This is the main plate of a small balancing robot, and nearly everything bolts to it. We need 2,000 a year. Take the plate's centre as datum, x along the axle, front at -y; all screws are M3.

- Two motor brackets below: holes at x ±52 and ±76.5, y ±17. Their flat feet end at x ±86, where a bend starts.
- Four posts above, at (±65, ±32.5), carry another deck.
- Four controller posts above, at (24, ±24.1), (-28, 19.1) and (-28, -8.9).
- A battery holder, 61 x 78, lies flat against the underside, centred, with screws at (±20, 0). It covers the controller posts' fixings.
- A sensor plate's tab, 10 x 2.5, enters from above at (0, -33.25), 3.85 deep.
- Motor plugs of 13.9 x 4.5 pass through near (-52, -31) and (52, 31).

The wheels, at x ±115, carry 7.4 N each. Pupils should see the drives through the plate.

Pupils must see through the plate, so it is clear acrylic, laser-cut from 4 mm sheet without tooling. It is 170 mm long, so each end stops 1 mm short of the bracket's bend and lies on the flat foot. The 80 mm depth leaves 4 mm of material outside the plug slots.

With all the load at mid-span, the moment is 7.4 x 115 = 850 N mm. The section there, less the tab slot, is 69.7 x 4² / 6 = 186 mm³, which gives about 4.6 MPa, which is low for acrylic.

The battery holder must lie flat over the controller posts' screws. Those four holes are therefore counterbored from below, 6.5 mm wide and 1.8 mm deep, for button heads 1.65 mm high. The laser cuts right through, so the counterbores are milled afterwards with a standard cutter. A flat seat also doesn't wedge the acrylic apart as a countersink would. The plug slots are 16 x 10 mm, and the tab slot is 10.3 x 2.9 mm.

CAD program (build123d, mm):

```python
"""Lower deck."""

from build123d import *

SIDES = (-1, 1)  # left, right; the front is -y
DECK_T = 4
DECK_DEPTH = 80
DECK_CORNER = 5
LOWER_DECK_L = 170
POST_X, POST_Y = 65, 32.5
M3_CLEAR = 3.4
COUNTERBORE_D, COUNTERBORE_DEPTH = 6.5, 1.8
LEAD_SLOT = (16, 10)  # passes a PH plug
LEAD_SLOT_X, LEAD_SLOT_Y = 52, 31
SLOT_CORNER = 1
PLATE_T = 2.5
PLATE_BACK = -32
TAB_SLOT = (10.3, 2.9)
BRACKET_HOLES_IN = (11.5, 36)  # from the gearbox face
BRACKET_HOLE_Y = 17
GEARBOX_FACE_X = 88
CELL_PITCH = 20
UNO_END = 38
UNO_W = 53.34
UNO_HOLES = [(13.97, 2.54), (13.97, 50.8), (66.04, 7.62), (66.04, 35.56)]  # the second stands 1.27 off the Uno's, so that a screw head clears the header
POSTS = [(i * POST_X, j * POST_Y) for i in SIDES for j in SIDES]
BRACKET_BOLTS = [(side * (GEARBOX_FACE_X - inward), j * BRACKET_HOLE_Y) for side in SIDES for inward in BRACKET_HOLES_IN for j in SIDES]
HOLDER_BOLTS = [(side * CELL_PITCH, 0) for side in SIDES]  # over the battery holder's outer cells


def uno(along, across):
    """A place on the Uno's drawing, in the plate's coordinates."""
    return UNO_END - along, UNO_W / 2 - across


BOARD_POSTS = [uno(*hole) for hole in UNO_HOLES]

with BuildPart() as deck:
    with BuildSketch():
        RectangleRounded(LOWER_DECK_L, DECK_DEPTH, DECK_CORNER)
        with Locations(*POSTS, *BRACKET_BOLTS, *BOARD_POSTS, *HOLDER_BOLTS):
            Circle(M3_CLEAR / 2, mode=Mode.SUBTRACT)
        with Locations(*[(side * LEAD_SLOT_X, side * LEAD_SLOT_Y) for side in SIDES]):
            RectangleRounded(*LEAD_SLOT, SLOT_CORNER, mode=Mode.SUBTRACT)
        with Locations((0, PLATE_BACK - PLATE_T / 2)):
            Rectangle(*TAB_SLOT, mode=Mode.SUBTRACT)
    extrude(amount=DECK_T)
    with Locations(*[Location((x, y, 0), (180, 0, 0)) for x, y in BOARD_POSTS]):  # flat seats, which don't wedge the acrylic; the battery holder covers them
        CounterBoreHole(M3_CLEAR / 2, COUNTERBORE_D / 2, COUNTERBORE_DEPTH, DECK_T)

result = deck.part
```
